- Holds a 9 g servo under the deck of a small robot. The servo turns a sensor head above the deck.
- Datum: the servo's output axis, at the deck's underside. Sizes in mm.
- Deck: 3 thick, with an opening of 13.2 × 24 round the servo's body and two M3 clearance holes at ±21 across, 2 behind the axis.
- Servo: body 12.2 × 23, centred 5.4 behind the axis, standing 6 above its ears. Ears 2 thick; holes for M2 screws 8.6 ahead of the axis and 19.4 behind it. The body must come up at least flush with the deck's top.
- The servo's lead leaves its body below the ears and has a plug on it.
- Room: 12 ahead of the axis to the nose wall; 32 to each side.
- Load: 10 N rearward on the head, 38 above the ears.
- 1,500 a year, hidden inside.

The servo comes up from below until its ears meet the plate. Its lead then stays underneath and passes no opening, so the plug can remain on.

The plate lies flat against the deck and is 2.5 mm thick. With 3 mm of deck that makes 5.5 mm, so the servo's body ends 0.5 mm above the deck. The same thickness gives six turns of M2 thread, tapped in the plate, and no nuts are needed in the narrow space beside the servo. The knock puts about 10 × 38 / 28 = 14 N on an ear screw.

Aluminium 5052-H32 is laser-cut; the two M2 holes are drilled and tapped in a jig.

The outline is a cross: a pad of 18 × 34 round the servo and an arm 52 × 9 out to the deck's screws. The opening has 0.2 mm of play on each side, so it locates the servo. The pad stops 0.4 mm short of the nose wall.

CAD program (CadQuery, mm):

```python
"""Servo plate. Lies against the deck. The servo comes up into it from below, as far as its ears, so that its lead passes no opening.

The servo's output axis is at x = 0, y = 13.5, and +Y is rearward. z = 0 is the plate's lower face, where the ears bear; the deck's underside is at z = 2.5.
"""

import cadquery as cq

sides = (1, -1)
m3_hole = 3.4
deck_front_y = 15.5
post_x = 21
hangers = [(s * post_x, deck_front_y) for s in sides]
pan_y = 13.5
servo_w = 12.2
servo_l = 23
ear_pitch = 28
servo_mid = (servo_l - servo_w) / 2
servo_screws = [(0, pan_y + servo_mid + s * ear_pitch / 2) for s in sides]
plate_t, plate_arm, plate_pad = 2.5, 9, (18, 34)
threads = True

arms = (
    cq.Workplane("XY")
    .center(0, deck_front_y)
    .rect(2 * post_x + plate_arm + 1, plate_arm)
    .extrude(plate_t)
)
servo_opening = (
    cq.Workplane("XY")
    .center(0, pan_y + servo_mid)
    .rect(servo_w + 0.4, servo_l + 0.4)
    .extrude(plate_t)
    .edges("|Z")
    .fillet(0.5)
)

plate = (
    cq.Workplane("XY")
    .center(0, pan_y + servo_mid)
    .rect(*plate_pad)
    .extrude(plate_t)
    .union(arms)
    .edges("|Z")
    .fillet(2.5)
    .cut(servo_opening)
    .cut(cq.Workplane("XY").pushPoints(hangers).circle(m3_hole / 2).extrude(plate_t))
)
if threads:
    plate = plate.cut(
        cq.Workplane("XY").pushPoints(servo_screws).circle(1).extrude(plate_t)  # M2
    )

result = plate
```
